A small transformer makes the 12 V supply inside a solar inverter from up to 1,100 V. This part carries its coils, its core and its solder pins.

- Datum: the coils' axis (x), at the core's centre; the circuit board's face lies at z = -12.
- Core: two ferrite E halves, pushed in along x. Middle leg 7.2 mm square; window 17.9 mm long and 17.9 mm between the outer legs; core 7.2 mm thick in z. Sintered cores vary: the leg may be up to 7.5 mm, the window down to 17.4 mm long and 17.5 mm between the outer legs.
- Coils: 70 turns of 0.4 mm wire in three layers, 1.5 mm build, then further windings and tape; 3.4 mm build in all.
- Pins: eight, 1 mm thick and 8 mm long, reaching 3.5 mm below the board's face. At x = -11: y = 12, 2, -8, -12. At x = 11: y = 12, 7, -7, -12.
- Wire ends are wrapped round the pins above the board, up to 0.9 mm high, and soldered.
- Self-extinguishing material.
- 20,000 a year.

The bobbin has to fill the core's window with copper and hold eight pins steady while they are soldered. Glass-filled, flame-retardant PBT stays stiff under that heat.

A square tube, 9.6 mm outside, slides over the middle leg. Its bore tapers from 8.0 to 7.7 mm, so that the mould's slide comes out. Between the flanges there are 15.4 mm for the wire. With its enamel it is up to 0.46 mm thick, so two layers of 35 turns would need 35 x 0.46 = 16.1 mm and do not fit. 32 turns and the step to the next layer take 33 x 0.46 = 15.2 mm, and the last 6 turns go into a third layer. Three layers build 3 x 0.46 = 1.4 mm, within their 1.5 mm. The coils reach 4.8 + 3.4 = 8.2 mm from the axis and the flanges at least 8.3 mm, which keeps the wire in. The flanges clear the outer legs by 0.4 mm a side, and by 0.2 mm in the narrowest core.

Bore and flanges are sized for the tightest core, not the middling one. A bore 0.2 mm narrower would measure 7.49 mm at its narrow end and jam on a leg of 7.5 mm. The flanges measure 17.2 mm over their outsides at the core. Were each 0.2 mm thicker, they would measure 17.6 mm, and halves with a window of 17.4 mm would not close. This leaves walls of 0.8 mm at the tube's thinnest and 0.7 mm at the flanges' upper edges, which the plastic still fills over so short a way.

Each flange stands on a rail, 30 mm long and 4 mm thick, that grips its four pins over 3 mm in holes of 0.95 mm. Feet at the rails' ends lift them 1.5 mm off the board, and the wrapped wire ends fit underneath. The two rows of pins differ, so the transformer fits the board only one way round.

The part in build123d (millimetres):

```python
"""Flyback bobbin. A tube and two flanges, each on a rail for four pins. The rails' feet leave room for the wires' ends."""

from math import radians, tan
from build123d import *

BOSS_DRAFT = 3
PLASTIC_DRAFT = 1
PLASTIC_R = 0.6
E_W = 25
E_LEG = 7.2
E_WINDOW = 17.9
FLYBACK_H, BOBBIN_TUBE, BOBBIN_R, BOBBIN_L, BOBBIN_FLANGE, BOBBIN_T, BOBBIN_LEAN = 12, 9.6, 1.2, 15.4, 17.2, 0.8, 0.1  # fits a window 17.4 long
PIN_RAIL, PIN_RAIL_H, STAND_OFF, BOBBIN_PIN_D, BOBBIN_PIN_L = (5.6, 30), 4, 1.5, 1, 8
PIN_L = 3.5
PIN_RAIL_TOP = STAND_OFF + PIN_RAIL_H - FLYBACK_H
FLYBACK_PINS = [(x, y, 1.2) for x, row in ((-11, (12, 2, -8, -12)), (11, (12, 7, -7, -12))) for y in row]
CUT = Mode.SUBTRACT


def rounded(w, h, r, grow=0):
    """A rounded rectangle, slot or circle, grown all round."""
    w, h, r = w + 2 * grow, h + 2 * grow, max(r + grow, 0.2)
    with BuildSketch() as sketch:
        if 2 * r < min(w, h) - 0.01:
            RectangleRounded(w, h, r)
        elif w == h:
            Circle(w / 2)
        else:
            SlotOverall(max(w, h), min(w, h), rotation=90 * (h > w))
    return sketch.sketch


def tapered(sketch, z0, z1, slope=0):
    """A sketch extruded from z0 to z1, narrowing by the slope on its way."""
    with BuildPart() as block:
        extrude(Pos(0, 0, z0) * sketch, amount=abs(z1 - z0), dir=(0, 0, z1 - z0))
        if slope:
            draft(block.faces().filter_by(Plane.XY, reverse=True), Plane((0, 0, z0), z_dir=(0, 0, z1 - z0)), slope)
    return block.part


def drafted(w, h, r, z0, z1, slope=0, grow=0):
    """A rounded block from z0 to z1."""
    return tapered(rounded(w, h, r, grow), z0, z1, slope)


def turned(*profile):
    """A body of revolution about Z through the corners (radius, z); a third size rounds a corner."""
    with BuildPart() as body:
        with BuildSketch(Plane.XZ) as section:
            Polygon(*[corner[:2] for corner in profile], align=None)
            for radius, z, r in (corner for corner in profile if corner[2:]):
                fillet(section.vertices().sort_by_distance((radius, z))[0], r)
        revolve(axis=Axis.Z)
    return body.part


def blunt(body, z, r):
    """The body with its edges at the height z rounded."""
    return body.fillet(r, body.edges().filter_by_position(Axis.Z, z - 0.01, z + 0.01))


def post(d, z0, z1, slope=0):
    """A round pin or bore from z0 to z1."""
    return turned((0, z0), (d / 2, z0), (d / 2 - abs(z1 - z0) * tan(radians(slope)), z1), (0, z1))


def bobbin_bore():
    """Its narrow end passes the thickest leg, 7.5."""
    return Rot(0, 90, 0) * drafted(E_LEG, E_LEG, 0, E_WINDOW / 2, -E_WINDOW / 2, 0.5, 0.4)


inner, top, side, sole = BOBBIN_L / 2, BOBBIN_FLANGE / 2, BOBBIN_TUBE / 2, PIN_RAIL_TOP - PIN_RAIL_H
edge, outer = inner + BOBBIN_LEAN, inner + BOBBIN_T
with BuildPart() as end:
    with BuildSketch(Plane.XZ):
        Polygon((edge, PIN_RAIL_TOP), (outer + 1.5 * BOBBIN_LEAN, PIN_RAIL_TOP), (outer, top), (edge, top), (inner, 0), align=None)
    extrude(amount=top, both=True)
    add(drafted(E_W, BOBBIN_FLANGE, 0, PIN_RAIL_TOP, top, PLASTIC_DRAFT), mode=Mode.INTERSECT)
    with Locations((edge + PIN_RAIL[0] / 2, 0)):
        add(drafted(*PIN_RAIL, PLASTIC_R, PIN_RAIL_TOP, -FLYBACK_H, PLASTIC_DRAFT))
        add(blunt(drafted(E_W, PIN_RAIL[1] - 3, 1, sole, -FLYBACK_H, -BOSS_DRAFT), sole, 0.4), mode=CUT)
with BuildPart() as bobbin:
    with BuildSketch(Plane.YZ) as tube:
        Polygon((side, 0), (side - 0.05, side), (0.05 - side, side), (-side, 0), (0.05 - side, -side), (side - 0.05, -side), align=None)
        fillet(tube.vertices().filter_by(lambda vertex: abs(vertex.Y) > 1), BOBBIN_R)
    extrude(amount=inner + BOBBIN_T / 2, both=True)
    with PolarLocations(0, 2):
        add(end.part)
    add(bobbin_bore(), mode=CUT)
    add([Pos(x, y) * post(BOBBIN_PIN_D - 0.05, sole, BOBBIN_PIN_L - PIN_L - FLYBACK_H) for x, y, _ in FLYBACK_PINS], mode=CUT)

result = bobbin.part
```
